- Stiffens a 2.5 mm cedar soundboard just above its soundhole. Twelve strings pull 1,080 N in all, 8 to 10 mm above the board, and try to fold it there for years.
- Datum: instrument's centreline, underside of the soundboard, middle of the bar's width.
- The hole's edge comes within 7 mm on the tail side.
- The sides' inner faces are 85.2 mm out on this line, and lean 46 degrees inward toward the neck.
- A lining 4 mm thick runs round inside each side, with a notch 7.4 mm wide and 5 mm deep for the bar.
- Two patches 2.5 mm thick butt against the tail side, 43 to 79 mm out. A strip 4 mm thick butts against the neck side.
- The box below is free for more than 70 mm.
- Light weight matters: the board has to sound.

The bar has to be stiff for its weight, so it is spruce, sawn with the grain along its length and stood on edge: 7 mm wide and 15 mm deep. The same stick laid flat would have about a fifth of the stiffness, (7/15)² = 0.22. At 7 mm it also leaves 3.5 mm to the edge of the soundhole.

Toward each end a 60 mm radius, cut on the router, brings the depth down to 5 mm. The last 12 mm stay at that depth and enter the lining's notch. Even there the bar is deeper than the patches and the strip that butt against it.

The ends are mitred at 46 degrees to follow the sides and stop 0.8 mm short of them, so the bar can't push a side outward when it is glued in.

The model, in CadQuery:

```python
"""Upper top bar. A cross bar, scalloped to enter the linings and mitred to the sides.

Drawn upside down: Z runs from the soundboard's underside into the box, Y toward the neck.
"""

from math import asin, cos, degrees, radians, sin, tan
import cadquery as cq

TAIL_FLAT, RIM_ARCS = 21, [(180, 17), (114, 93), (255, 33)]
SIDE_T = 2
BAR_W, BAR_H, BAR_END_H, BAR_LAND, BAR_SHORT, SCALLOP_R = 7, 15, 5, 12, 0.8, 60
TOP_BARS = {"Upper top bar": 249, "Lower top bar": 150}


def rim_crossing(y, inset):
    """Where the outline crosses that height, and its lean there in degrees."""
    end_x, end_y, way = TAIL_FLAT, inset, 0
    for radius, angle in RIM_ARCS:
        r = radius - inset
        center_x, center_y = end_x - r * sin(way), end_y + r * cos(way)
        way += radians(angle)
        end_x, end_y = center_x + r * sin(way), center_y - r * cos(way)
        if end_y >= y:
            break
    lean = asin((y - center_y) / r)
    return center_x + r * cos(lean), degrees(lean)


def mitred_end(y, inset):
    """Half the length of a cross piece at that height, and the mitre that follows the outline there."""
    x, lean = rim_crossing(y, inset)
    return round(x, 1), round(lean)


y = TOP_BARS["Upper top bar"]

end, mitre = mitred_end(y, SIDE_T + BAR_SHORT)
run = BAR_W / 2 * tan(radians(mitre))
scallop_x = end - BAR_LAND + SCALLOP_R

scallops = (
    cq.Workplane("XZ")
    .pushPoints([(x, BAR_END_H + SCALLOP_R) for x in (-scallop_x, scallop_x)])
    .slot2D(4 * SCALLOP_R, 2 * SCALLOP_R)
    .extrude(BAR_W, both=True)
)

result = (
    cq.Workplane("XY")
    .polyline([
        (-end - run, -BAR_W / 2),
        (end + run, -BAR_W / 2),
        (end - run, BAR_W / 2),
        (-end + run, BAR_W / 2),
    ])
    .close()
    .extrude(BAR_H)
    .cut(scallops)
)
```
